- Joins a tubular landing leg to the flat underside of a drone's frame.
- Datum: where the leg's axis meets the plane of that underside, about 15 mm outside the frame's edge. z runs up the leg, x outward, y toward the middle of the drone's length.
- The leg leans 5.8° inward and 8° toward the middle as it rises.
- Leg: tube 28.6 mm across, wall 1.5; its end lies at z −14.
- Frame: two M5 threads parallel to the leg, at (−46, 22) and (−18, 50).
- Inside the bracket's outline a latch lug, 23 mm across, hangs under the frame with its pin's screw. They reach 7 mm down at (−27, 11) on the front right leg, and 19 mm down at (−7, 30) on the rear left one, which takes the same bracket.
- Hard landing: 900 N upward, with 95 N·m of bending where the leg enters.
- The leg must not drop out in flight and must be replaceable.
- Mud, spray mix, washing down.
- 60,000 a year.

Bending decides the socket. It is 48 mm deep, from −14 to −62, so 95 N·m becomes a couple of about 3 kN over two thirds of its depth. The bore is drilled to 29 mm, which lets the painted tube slide in. A cross hole at −50 takes an M4 bolt that keeps the leg in and comes out for a new one.

The bracket is die-cast in A380 along the leg's axis. Socket, screw holes and draft then all point one way, and no slides are needed. The top is cut at the leg's lean, so it sits flat under the frame.

The body is a cup 34 mm deep with 2.6 mm walls and a 3 mm floor. The hollow also makes room for the latch lug and its pin, so no rib may cross it there. The rim presses on the frame only on the screws' side, since the frame stops short of the leg. Turned the worst way, the load tips the bracket about the line between the two points where its rim crosses the frame's edge. At the front leg, the worse one, the socket's mouth lies 39 mm outside that line, which makes 95 N·m + 900 N × 0.039 m = 130 N·m. The screws sit 15 and 24 mm behind the line, and the farther one pulls with about 4 kN. An M5 in A2-70 yields at 6.4 kN, so it holds. Two 9.6 mm bosses run the full height, so the M5 screws squeeze solid metal and not the hollow.

Beside the frame the cup's top is open, so mud, spray mix and washing water run in, and over 0.1 L would stay on a closed floor. The floor therefore has a 6 mm drain hole at (−30, 46), near its lowest corner, cored along the leg's axis like the screw holes. Less than 1 mm of water stays in that corner.

The model, in FreeCAD:

```python
"""Leg bracket A."""

import math
import FreeCAD as App
import Part
from FreeCAD import Vector

X = Vector(1, 0, 0)
Y = Vector(0, 1, 0)
Z = Vector(0, 0, 1)
LEG_LEAN = 5.8
LEG_RAKE = 8
LEG_SOCKET = (14, 62)  # the socket's floor and mouth under the frame
LEG_BOLT_Z = -50
BRACKET_SCREWS, BRACKET_DEPTH = [(-46, 22), (-18, 50)], 34
BRACKET_DRAIN = (-30, 46)  # near the lowest corner of the cup's floor


def directions(points, k):
    """Unit vectors along the sides into and out of a corner."""
    into = points[k] - points[k - 1]
    out = points[(k + 1) % len(points)] - points[k]
    return into.normalize(), out.normalize()


def inset(corners, by):
    """A convex, counterclockwise polygon of (x, y, radius) corners, moved inward."""
    points = [Vector(x, y, 0) for x, y, radius in corners]
    moved = []
    for k, (x, y, radius) in enumerate(corners):
        a, b = directions(points, k)
        at = points[k] + Z.cross(a + b) * (by / (1 + a.dot(b)))
        moved.append((at.x, at.y, radius - by))
    return moved


def outline(corners, z):
    """The wire around a polygon of (x, y, radius) corners at height z."""
    points = [Vector(x, y, z) for x, y, radius in corners]
    arcs = []
    for k, (x, y, radius) in enumerate(corners):
        a, b = directions(points, k)
        half = math.acos(a.dot(b)) / 2
        reach = radius * math.tan(half)
        middle = points[k] + (b - a).normalize() * (radius / math.cos(half) - radius)
        arcs.append(Part.Arc(points[k] - a * reach, middle, points[k] + b * reach).toShape())
    edges = []
    for k, arc in enumerate(arcs):
        following = arcs[(k + 1) % len(arcs)]
        edges += [arc, Part.makeLine(arc.valueAt(arc.LastParameter), following.valueAt(following.FirstParameter))]
    return Part.Wire(edges)


def pad(corners, start, end, draft):
    """An extrusion that has the given outline at start and narrows by the draft toward end."""
    last = inset(corners, abs(end - start) * math.tan(math.radians(draft)))
    return Part.makeLoft([outline(corners, start), outline(last, end)], True, True)


def boss(d, start, end, at, draft):
    """A round boss that is d across at start and narrows by the draft toward end."""
    length = end - start
    return Part.makeCone(d / 2, d / 2 - length * math.tan(math.radians(draft)), length, Vector(*at, start))


(floor, mouth), under = LEG_SOCKET, -BRACKET_DEPTH
plan = [(25, -25, 17), (25, 9, 20), (-15, 73, 14), (-68, 20, 14), (-13, -25, 14)]

# Cup
bracket = pad(plan, 16, under, 0.7)
bottom = min(bracket.Faces, key=lambda f: f.CenterOfMass.z)
bracket = bracket.makeFillet(4, bottom.Edges)
bracket = bracket.cut(pad(inset(plan, 2.6), 16, under + 3, 1.2))

# Leg socket and screw bosses
top = 3 - floor
socket_top = Part.makeCone(17, 16.4, top - (under + 2), Vector(0, 0, under + 2))
socket_top = socket_top.makeFillet(2, [e for e in socket_top.Edges if e.CenterOfMass.z > top - 0.1])
socket = Part.makeCone(17, 17.6, under + 2 + mouth, Vector(0, 0, -mouth))
bosses = [boss(9.6, under + 2, 16, at, 0.8) for at in BRACKET_SCREWS]
bracket = bracket.multiFuse([socket_top, socket, *bosses]).removeSplitter()

bracket = bracket.cut(boss(6, under, under + 4, BRACKET_DRAIN, 1.5))

# The frame's underside, as a leg bracket sees it
seat = Part.makeCylinder(150, 60)
seat.Placement = App.Placement(Vector(0, 0, 0), App.Rotation(X, LEG_RAKE) * App.Rotation(Y, LEG_LEAN))
bracket = bracket.cut(seat)

# Bores for the leg, its bolt and the bracket screws
bores = [
    Part.makeCylinder(29 / 2, mouth - floor + 1, Vector(0, 0, -mouth - 1)),
    Part.makeCylinder(4.5 / 2, 36 + 1, Vector(17.3 + 1, 0, LEG_BOLT_Z), -X),
]
for x, y in BRACKET_SCREWS:
    bores.append(Part.makeCylinder(5.5 / 2, BRACKET_DEPTH + 12 + 1, Vector(x, y, under - 1)))
for bore in bores:
    bracket = bracket.cut(bore)

result = bracket.removeSplitter()
Part.show(result)
```
